- Purpose: hold a robot arm's control board, switch panel and cable anchor behind its round base.
- Datum: the arm's vertical axis, on the top face of the base's bottom plate; +y is the rear.
- Bottom plate: the carrier lies on it, with 4-40 screws at (±8, 36). Posts 6.35 mm across flats stand at (±22.25, 38.5). A servo hangs 8.2 mm above the plate as far back as y = 30. The base ends at a radius of 50.8 mm.
- Board: 76.2 × 58.4 mm, centred at y = 107, on spacers at x = ±34.3, y = 81.6 and 132.4.
- Switch panel: 78 × 32 mm, centred at y = 156, on spacers at x = ±34.3.
- Cable bundle: 9.4 mm thick, running along x, anchored at (−24, 66) by a 2.5 mm tie.
- Rubber feet under (±22, 156).
- Room: to y = 199, 130 mm wide.
- Hand pushes on plugs and switches. 500 a year.

One flat 3.2 mm polycarbonate sheet reaches every mounting point, and it insulates the underside of the board. It is cut on a router, as a laser chars polycarbonate of this thickness.

It starts as a tongue 30 mm wide, because it has to pass between two posts; at least 3.5 mm stays free on each side. Under the servo the sheet leaves 5 mm. Between y = 47 and 57 it widens to 78 mm, which covers the board and leaves 3.1 mm outside the spacer holes. It ends at y = 172, level with the panel's rear edge, so the feet at y = 156 stand under the panel and take the push of a finger.

The bundle is tied straight to the sheet through two slots of 3.5 × 3.2 mm, on either side of it at y = 60.8 and 71.2. A 3 mm cutter rounds their corners, square in the model, to 1.5 mm, and the tie of 2.5 × 1 mm still passes. A tug on the leads then stops there and not at the board. Corners are rounded to 4 mm.

The model, in build123d:

```python
"""Carrier."""

from build123d import *

T = 3.2  # 1/8 inch polycarbonate
CLEAR = 3.1  # clearance hole for 4-40
TIE_W, TIE_T = 2.5, 1.0  # cable ties
BOARD_Y = 107.0
BOARD_HOLES = [(x, y) for x in (-34.3, 34.3) for y in (-25.4, 25.4)]
CARRIER_W, CARRIER_END, TONGUE_W, TONGUE_Y, FLARE_Y = 78.0, 172.0, 30.0, (28.0, 47.0), 57.0
CARRIER_HOLES = [(-8.0, 36.0), (8.0, 36.0)]
RELIEF_X, RELIEF_Y, BUNDLE_D = -24.0, 66.0, 9.4  # where the arm's leads are tied to the carrier
PANEL_Y = 156.0
PANEL_HOLES = [(-34.3, 0), (34.3, 0)]


def holes(points, d):
    """Round cut-outs, as a sketch to subtract."""
    with BuildSketch() as sketch:
        with Locations(*points):
            Circle(d / 2)
    return sketch.sketch


half = [(TONGUE_W / 2, TONGUE_Y[0]), (TONGUE_W / 2, TONGUE_Y[1]), (CARRIER_W / 2, FLARE_Y), (CARRIER_W / 2, CARRIER_END)]
with BuildPart() as part:
    with BuildSketch() as sketch:
        Polygon(*half, *[(-x, y) for x, y in half[::-1]], align=None)
        fillet(sketch.vertices(), 4)
        add(holes(CARRIER_HOLES + [(x, BOARD_Y + y) for x, y in BOARD_HOLES] + [(x, PANEL_Y) for x, _ in PANEL_HOLES], CLEAR), mode=Mode.SUBTRACT)
        with Locations(*[(RELIEF_X, RELIEF_Y + s * (BUNDLE_D + TIE_T) / 2) for s in (-1, 1)]):
            Rectangle(TIE_W + 1, T, mode=Mode.SUBTRACT)
    extrude(amount=T)

result = part.part
```
